- Closes one side of a surgical arm's shoulder, over turning wires and screw heads. Two per arm, one on each side; 100 a year.
- Datum: shoulder axis y, measured from the arm's middle; z along the link that carries the part.
- Link plate: outer face at y 56, 6 mm thick, with two 8 mm holes at (±30, 26), widened to 10 mm beyond the first 3 mm.
- The link's shell ends at y 58.7. Its edge is 109 mm wide, round below to z -55, with upright sides and a gable from (±52, 44) to a blunt ridge at z 69. The part continues that outline.
- Screw heads, clip and wires stand up to 5.5 mm off the plate.
- The next link's fork turns about (0, 142) with a radius of 59 mm.
- Technicians take it off to reach the joint.
- Wiped, and covered by a drape.

The part is a shallow lid that must come off without screws. Laser-sintered PA12 gives lid and snap pegs in one piece, and at 100 a year no mould is needed. It is painted to match the shell. The outline is symmetrical about z, so the same piece fits both sides when turned round.

It starts at y 59, 0.3 mm from the shell's edge, and follows the same outline. Its outer face lies at y 66. The rim slopes in by 0.5 mm and then by another 1.5 mm, which takes the sharp edge away from the drape. The gable's ridge at z 69 stays at least 12 mm clear of the next link's fork.

Inside it is hollow up to y 63.5, so 7.5 mm are free above the plate for parts that stand up 5.5 mm. The face is 2.5 mm thick. Two pegs reach down to the plate: on each a stiff web locates and seats the lid, and two barbed legs snap behind the 3 mm land and let go again when it is pulled.

The rim is flush with the shell, and the 0.3 mm seam is too narrow for a screwdriver's blade, which is about 1 mm thick. So the rim has a notch in each upright side, level with the pegs and open to the seam, 10 mm wide, 1.5 mm high along y and 2 mm deep. With the seam that gives the blade 1.8 mm; twisted there, it lifts the nearer peg out of its hole. The notch on the arm's outward side is free to reach, whereas the lower edge lies only 60 mm above the table when the link is upright. The rim is 3 mm thick there, so 1 mm still covers the wires, and with a notch in both sides the piece still fits either way round.

CAD program (FreeCAD, mm):

```python
"""Shield."""

import math
import FreeCAD as App
import Part
from FreeCAD import Vector


def polar(r, angle, about=(0, 0)):
    return about[0] + r * math.cos(math.radians(angle)), about[1] + r * math.sin(math.radians(angle))


def both_sides(*points):
    return [(side * x, z) for x, z in points for side in (1, -1)]


FORK_Y = 50
WALL = 2.5
SHIELD_R, SHIELD_EAVE, SHIELD_APEX, SHIELD_SEAM, SHIELD_Y = 53, 44, 70, 59, 66
PLATE = 6
PEG_HOLE = 8
PEG_LAND = 3
PEG_BARB = 0.55
PEG_SLOT = 4.8
PEG_WIDE = 5
PEG_WEB = 1.8
PRY_WIDE, PRY_HIGH = 10, 1.5  # notch for a screwdriver's blade
SHIELD_PEGS = both_sides((30, 26))
X, Y, Z = Vector(1, 0, 0), Vector(0, 1, 0), Vector(0, 0, 1)


def block(x0, x1, y0, y1, z0, z1):
    return Part.makeBox(x1 - x0, y1 - y0, z1 - z0, Vector(x0, y0, z0))


def along_y(wire, length):
    """Extrudes a wire in (x, z)."""
    return Part.Face(wire).extrude(Y * length)


def turned(profile):
    """Revolves a profile of (radius, z) about z."""
    points = [Vector(r, 0, z) for r, z in profile]
    face = Part.Face(Part.makePolygon(points + points[:1]))
    # The seam lies between the legs and the web
    return face.rotated(Vector(), Z, 60).revolve(Vector(), Z, 360)


def flip(point):
    return Vector(-point.x, point.y, point.z)


def arc(centre, start, end):
    """The shorter arc about a centre."""
    middle = centre + (start + end - centre * 2).normalize() * (start - centre).Length
    return Part.Arc(start, middle, end).toShape()


def shield_outline(y, inset=0):
    """The outline at y, with its five corners rounded."""
    r, eave, apex = SHIELD_R - inset, SHIELD_EAVE - inset / 2, SHIELD_APEX - 1.15 * inset
    radius = 9 - inset
    knee_x, knee_z = polar(r + 3, -30)
    knee = Vector(knee_x, y, knee_z)
    side = Part.Circle(Vector(r - 1, y, eave), Vector(r + 1.5, y, 8), knee)
    bottom = Part.Circle(knee, Vector(0, y, -r - 2), flip(knee))
    side_c, bottom_c = side.Center, bottom.Center
    side_r, bottom_r = side.Radius - radius, bottom.Radius - radius

    # Centres of the roundings at the apex, the eave and the knee
    slope = Vector(r - 1, 0, eave - apex).normalize()
    normal = Vector(-slope.z, 0, slope.x)
    apex_c = Vector(0, y, apex - radius / normal.z)
    start = apex_c - side_c
    b = start.dot(slope)
    eave_c = apex_c + slope * (math.sqrt(b**2 - start.dot(start) + side_r**2) - b)
    span = bottom_c - side_c
    gap = span.Length
    span.normalize()
    a = (side_r**2 - bottom_r**2 + gap**2) / (2 * gap)
    knee_c = side_c + span * a + Vector(span.z, 0, -span.x) * math.sqrt(side_r**2 - a**2)

    # Ends of the roundings, from the apex down
    p0 = apex_c + normal * radius
    p1 = eave_c + normal * radius
    p2 = eave_c + (eave_c - side_c).normalize() * radius
    p3 = knee_c + (knee_c - side_c).normalize() * radius
    p4 = knee_c + (knee_c - bottom_c).normalize() * radius
    return Part.Wire([
        arc(apex_c, flip(p0), p0),
        Part.LineSegment(p0, p1).toShape(),
        arc(eave_c, p1, p2),
        arc(side_c, p2, p3),
        arc(knee_c, p3, p4),
        arc(bottom_c, p4, flip(p4)),
        arc(flip(knee_c), flip(p4), flip(p3)),
        arc(flip(side_c), flip(p3), flip(p2)),
        arc(flip(eave_c), flip(p2), flip(p1)),
        Part.LineSegment(flip(p1), flip(p0)).toShape(),
    ])


def snap_peg(post):
    """A stiff web that locates and seats a cover, between two barbed legs that go in over 25 degrees and let go over 45.
    Zero on the face of the plate that it enters, toward -z; post is its height over that face."""
    r, barb = PEG_HOLE / 2 - 0.1, PEG_HOLE / 2 + PEG_BARB
    crest, tip, shoulder = -PEG_LAND - (barb - r), 0.2 - PLATE, [(0, post), (r + 0.5, post), (r + 0.5, 0), (r, 0)]
    web = turned([*shoulder, (r, tip + 0.8), (r - 0.8, tip), (0, tip)])
    web = web.common(block(-PEG_WEB / 2, PEG_WEB / 2, -PEG_HOLE, PEG_HOLE, tip, post))
    legs = turned([*shoulder, (r, -PEG_LAND), (barb, crest), (barb, crest - 0.3), (r - 0.2, tip), (0, tip)])
    legs = legs.common(block(-PEG_HOLE, PEG_HOLE, -PEG_WIDE / 2, PEG_WIDE / 2, tip, post))
    legs = legs.cut(block(-PEG_SLOT / 2, PEG_SLOT / 2, -PEG_HOLE, PEG_HOLE, tip, post - 0.8))
    return legs.fuse(web)


def pegs(face, points, post):
    peg = snap_peg(post + 0.5).rotated(Vector(), X, -90)
    return [peg.translated(Vector(x, face, z)) for x, z in points]


def make_shield():
    shield = Part.makeLoft([
        shield_outline(SHIELD_SEAM),
        shield_outline(SHIELD_Y - 1.5, 0.5),
        shield_outline(SHIELD_Y, 2),
    ], True, True)
    shield = shield.cut(along_y(shield_outline(SHIELD_SEAM, 3), SHIELD_Y - WALL - SHIELD_SEAM))
    notch = SHIELD_PEGS[0][1]  # one in each side, 2 mm deep, level with the pegs
    pry = block(-60, 60, SHIELD_SEAM, SHIELD_SEAM + PRY_HIGH, notch - PRY_WIDE / 2, notch + PRY_WIDE / 2)
    shield = shield.cut(pry.cut(along_y(shield_outline(SHIELD_SEAM, 2), PRY_HIGH)))
    shield = shield.multiFuse(pegs(FORK_Y + PLATE, SHIELD_PEGS, SHIELD_Y - WALL - FORK_Y - PLATE))
    return shield.removeSplitter()


result = make_shield()
Part.show(result)
```
